Clamp the inner ring of a 55 mm bore bearing against the shoulder of a hollow spindle, in an optical stage made 300 times a year. The spindle has a male M54 x 0.75 thread from 0.8 to 2.9 mm above the table, and the ring's lower face, Ø55 to Ø60.8, is at 3 mm. A fixed retainer with a Ø61 bore surrounds the space; it is fitted after the clamp is tightened. The clamp must hold against a tilting moment of 0.5 N m, must not touch retainer or table as it turns, and is tightened from below.

There are only 3 mm between bearing and table, so the nut is a flat ring 2.7 high. That leaves 0.3 below it. The spindle's thread engages over 2.1 mm, nearly three turns at 0.75 pitch, which is enough for a light clamp that locking compound secures.

At Ø59.5 outside it stays within the inner ring's face and clears the retainer by 0.75 all round. There is no room for a hexagon, so four Ø3 notches break through the rim for a pin spanner. Its pins reach out to Ø63.5, which is free only while the retainer is off. They leave 1.75 mm to the thread.

It is turned from 6061-T6 and black anodised. Thread and clamping face are cut in one chucking, so the face pulls up square on the ring and doesn't tilt it.

CAD program (OpenSCAD, mm):

```openscad
// Ring nut. Clamps the main bearing's inner ring, and is locked with compound. z = 0 is its lower face, 0.3 above the table.

$fn = 192;
eps = 0.01;

EDGE = 0.1;  // the usual edge break is 0.3; this nut takes 0.1 instead
MAIN_Z = 3;
INNER_SHOULDER_D = 59.5;
UNDERSIDE = 0.3;  // all that is fitted from below stays this far above the base
NUT_THREAD = 54;
NUT_NOTCH_D = 3;
NUT_NOTCH_PCD = 60.5;
NUT_NOTCHES = 4;

// The half section of a ring, with its edges broken.
module ring_profile(bore, outer, low, high, edge) {
    polygon([
        [bore / 2 + edge, low], [outer / 2 - edge, low],
        [outer / 2, low + edge], [outer / 2, high - edge],
        [outer / 2 - edge, high], [bore / 2 + edge, high],
        [bore / 2, high - edge], [bore / 2, low + edge]
    ]);
}

module nut() {
    difference() {
        rotate_extrude()
            ring_profile(NUT_THREAD, INNER_SHOULDER_D, 0, MAIN_Z - UNDERSIDE, EDGE);
        for (i = [0 : NUT_NOTCHES - 1])  // for a pin spanner
            rotate([0, 0, i * 360 / NUT_NOTCHES])
                translate([NUT_NOTCH_PCD / 2, 0, -eps])
                    cylinder(d = NUT_NOTCH_D, h = MAIN_Z - UNDERSIDE + 2 * eps);
    }
}

nut();
```
